The free rear corner of a robot's plastic side cover needs a steady point, so that it doesn't rattle or cave in when someone kicks it with up to 100 N. Measured outward from the robot's centre plane and up from the floor, the chassis' side frame offers a flat face at 122 mm, with two M4 through holes at a height of 130 mm, 20 mm apart fore and aft; the cover's inner face lies at 247 mm and carries an 8.2 mm peg at a height of 160 mm, midway between those holes, which pushes into a rubber grommet made for a 12 mm hole, with lips 2 mm thick. Between the two a suspension lever rises to 110 mm. Each robot has two such corners, so 4,000 are needed a year.

The two faces are parallel, their fixings 30 mm apart in height, with a moving lever below. A Z of folded sheet bridges that: a flange down against the frame, a level web 143 mm up, and a flange up behind the cover. The web clears the lever by 33 mm and the lower flange by about 10.

The outer flange stands at 245 mm, which leaves just the 2 mm for the grommet's lip, so the cover rests on rubber. The cover then plugs on from the side, and no screw shows.

I take 2.28 mm steel, 34 mm wide, laser cut, bent twice and zinc plated. A kick of 100 N acts 30 mm above the frame's screws, so it bends the flange with at most 3 N m. Between the two 4.5 mm holes and the edges 25 mm of width is left, which gives 138 MPa against a yield of 235.

The part in CadQuery (millimetres):

```python
"""Fairing stay. Reaches from a side frame to the free rear corner of a fairing."""

import cadquery as cq

HALF_WIDTH = 250
WALL = 3
SHEET_T = 2.28
SHEET_R = 2.5
FREE = {3: 3.4, 3.5: 3.9, 4: 4.5, 4.8: 5.5, 5: 5.5, 6: 6.6, 10: 10.5}  # clearance holes, ISO 273
GROMMET_HOLE = 12
GROMMET_LIP = 2
STAY_Y, STAY_WIDTH, STAY_Z, STAY_PEG_Z = -120, 34, 143, 160
SIDE_X = 113
SIDE_DEPTH = 18
CARRIER_SCREWS = [(y, 130) for y in (84, STAY_Y + 10, STAY_Y - 10)]  # the rear two hold a fairing stay too

STAY_FOOT, STAY_FACE = SIDE_X + SIDE_DEPTH / 2, HALF_WIDTH - WALL - GROMMET_LIP

turn = SHEET_T + SHEET_R
bottom = STAY_Z - SHEET_R - 20
top = STAY_Z + turn + 24

# the folded sheet, seen from the side
stay = (
    cq.Workplane("XZ")
    .moveTo(STAY_FOOT, bottom)
    .lineTo(STAY_FOOT, STAY_Z - SHEET_R)
    .tangentArcPoint((turn, turn))
    .lineTo(STAY_FACE - turn, STAY_Z + SHEET_T)
    .tangentArcPoint((SHEET_R, SHEET_R))
    .lineTo(STAY_FACE - SHEET_T, top)
    .lineTo(STAY_FACE, top)
    .lineTo(STAY_FACE, STAY_Z + turn)
    .tangentArcPoint((-turn, -turn))
    .lineTo(STAY_FOOT + turn, STAY_Z)
    .tangentArcPoint((-SHEET_R, -SHEET_R))
    .lineTo(STAY_FOOT + SHEET_T, bottom)
    .close()
    .extrude(STAY_WIDTH / 2, both=True)
)

# rounded corners at the tips of both legs
stay = stay.faces("<Z or >Z").edges("|X").fillet(5)

screw_holes = (
    cq.Workplane("YZ", origin=(STAY_FOOT, 0, 0))
    .pushPoints([(y - STAY_Y, z) for y, z in CARRIER_SCREWS[1:]])
    .circle(FREE[4] / 2)
    .extrude(SHEET_T)
)
grommet_hole = (
    cq.Workplane("YZ", origin=(STAY_FACE, 0, STAY_PEG_Z))
    .circle(GROMMET_HOLE / 2)
    .extrude(-SHEET_T)
)

result = stay.cut(screw_holes).cut(grommet_hole)
```
